A mower's cutting body hangs from its folding arm on 30 mm pins, and plates in pairs, 116 mm apart, link each pin to two saddles clamped on the body's frame tube. With the pin's axis as datum, the saddles' flat tops are 174 mm below, each 120 mm long and centred 210 mm to either side; between the plates of a pair sit two stop blocks, 60 mm wide and 12 mm high, with their tops 71 mm below the pin and centres 170 mm to each side, and the pin is kept from turning by a flag with an M10 bolt 42 mm from its axis. Four plates share a wing of 530 kg, with shocks of three times its weight, and the yearly need is 480.

The load goes from one pin to two saddles, so the plate is an arch: a crown round the pin and two legs. The middle below the crown carries little and is cut away. It is laser cut from 12 mm S355 and welded to the saddles and stop blocks.

Each leg is 130 mm wide at the foot, 5 mm longer than its saddle at both ends. The arch starts 100 mm below the pin, which leaves metal behind the whole end of each stop block.

Three times the weight is 15.6 kN, or 3.9 kN a plate. Across legs 420 mm apart that bends the crown with 0.41 kNm, roughly 10 MPa in its 154 mm depth. Strength does not set the thickness. At 12 mm it gives the flag's M10 bolt a full thread, tapped straight below the 30.3 mm pin hole.

The model, in FreeCAD:

```python
"""Bracket plate."""

import FreeCAD as App
import Part
from FreeCAD import Vector

ROTOR_Z = 300
TUBE_Z = 225
CLAMP_GAP = 4
CLAMP_T = 8
GEAR_X = 432
GEAR_Z = 892
GEAR_DROP = 3  # the arm's fold axis lies this far above the middle of the gearbox that the arm carries
PIN_D = 30
LUG_T = 12
FLAG_REACH = 42
PIN_HOLE = PIN_D + 0.3
ARM_PIVOT = GEAR_X, GEAR_Z + GEAR_DROP  # the arm's fold axis, from the mower's middle and from the ground; BODY_PIVOT is this plate's pin, from that axis
BODY_PIVOT = (1103, -184)

SADDLE_Z = ROTOR_Z + TUBE_Z + CLAMP_GAP + CLAMP_T

foot = SADDLE_Z - ARM_PIVOT[1] - BODY_PIVOT[1]

half = [(0, 62), (275, -100), (275, foot), (145, foot), (130, -100)]
outline = half + [(-x, y) for x, y in reversed(half[1:])]
points = [Vector(x, y, -LUG_T / 2) for x, y in outline]
result = Part.Face(Part.makePolygon(points + points[:1])).extrude(Vector(0, 0, LUG_T))

# the rounded corners: x, y, radius
for x, y, radius in [(0, 62, 50), (275, -100, 35), (-275, -100, 35), (130, -100, 50), (-130, -100, 50)]:
    corner = min(result.Edges, key=lambda e: e.CenterOfMass.distanceToPoint(Vector(x, y, 0)))
    result = result.makeFillet(radius, [corner])

# for a pin, and tapped for the bolt of its flag
for y, diameter in [(0, PIN_HOLE), (-FLAG_REACH, 10)]:
    result = result.cut(Part.makeCylinder(diameter / 2, LUG_T + 2, Vector(0, y, -LUG_T / 2 - 1)))

Part.show(result)
```
